Along the right upper edge of a warehouse robot's welded steel frame runs a member that ties six posts together and supports a removable sheet cover. The payload doesn't pass through it.

Datum: x outward from the robot's middle, y to the rear from its drive axle, depth down from the cover's underside.
- Posts 12 mm wide stand against its outer side, at x = 378, centred on y = -440, -208, -188, 257, 277 and 507.
- A front member, 40 mm wide from y = -446 and 20 mm deep, meets its inner side at x = 348.
- A moving deck's skirt passes at x = 343 and must not touch.
- The cover is held by M4 screws at y = -330, 40 and 440. When lowered, a rubber safety edge hangs just above the cover from x = 371 to 379 and must not land on a screw head.
- In service someone may lean on it with 300 N.
- 50 a year.

Between skirt and posts there are 35 mm. A 30 x 20 x 2 mm S235 tube fills x = 348 to 378, leaves 5 mm to the skirt and matches the front member's depth. It is sawn to 966 mm, from y = -446 to 520, so it backs all six posts over their full width.

The longest bay between posts is 445 mm. Leaning in its middle gives 300 x 445/4 = 33 Nm, or roughly 35 MPa.

A 2 mm wall is too thin for a durable M4 thread, so three 6 mm holes in the top wall take rivet nuts. They lie at x = 357, 6 mm inboard of the tube's centreline. An M4 button head then ends at x = 361, clear of the safety edge. The holes are drilled after welding, through one jig, so that they match the cover despite distortion.

CAD program (CadQuery, mm):

```python
"""Top rail right. The origin is on the tube's centreline, at the brief's x = 363, y = 0 and depth 10; here x points inward, to the robot's middle, y to the rear and z up."""

import cadquery as cq

NECK_X = 378
TUBE_WALL = 2
TUBE_R = 3
TOP_TUBE = 20
RIVET_NUT_D = 6
RAIL_SPAN = (-446, 520)
SIDE_RAIL_W = 30
SIDE_SCREW_X = 357
COVER_SCREW_Y = (-330, 40, 440)
FRONT = "XZ"  # x across, y up


def bar(w, h, r):
    return (
        cq.Workplane(FRONT, origin=(0, RAIL_SPAN[1], 0))
        .rect(w, h)
        .extrude(RAIL_SPAN[1] - RAIL_SPAN[0])
        .edges("|Y")
        .fillet(r)
    )


def tube(w, h, wall):
    return bar(w, h, TUBE_R).cut(bar(w - 2 * wall, h - 2 * wall, TUBE_R - wall))


RAIL_X = NECK_X - SIDE_RAIL_W / 2
side = -1

rivet_nut_holes = (
    cq.Workplane("XY")
    .pushPoints([(side * (SIDE_SCREW_X - RAIL_X), y) for y in COVER_SCREW_Y])
    .circle(RIVET_NUT_D / 2)
    .extrude(TOP_TUBE)
)

result = tube(SIDE_RAIL_W, TOP_TUBE, TUBE_WALL).cut(rivet_nut_holes)
```
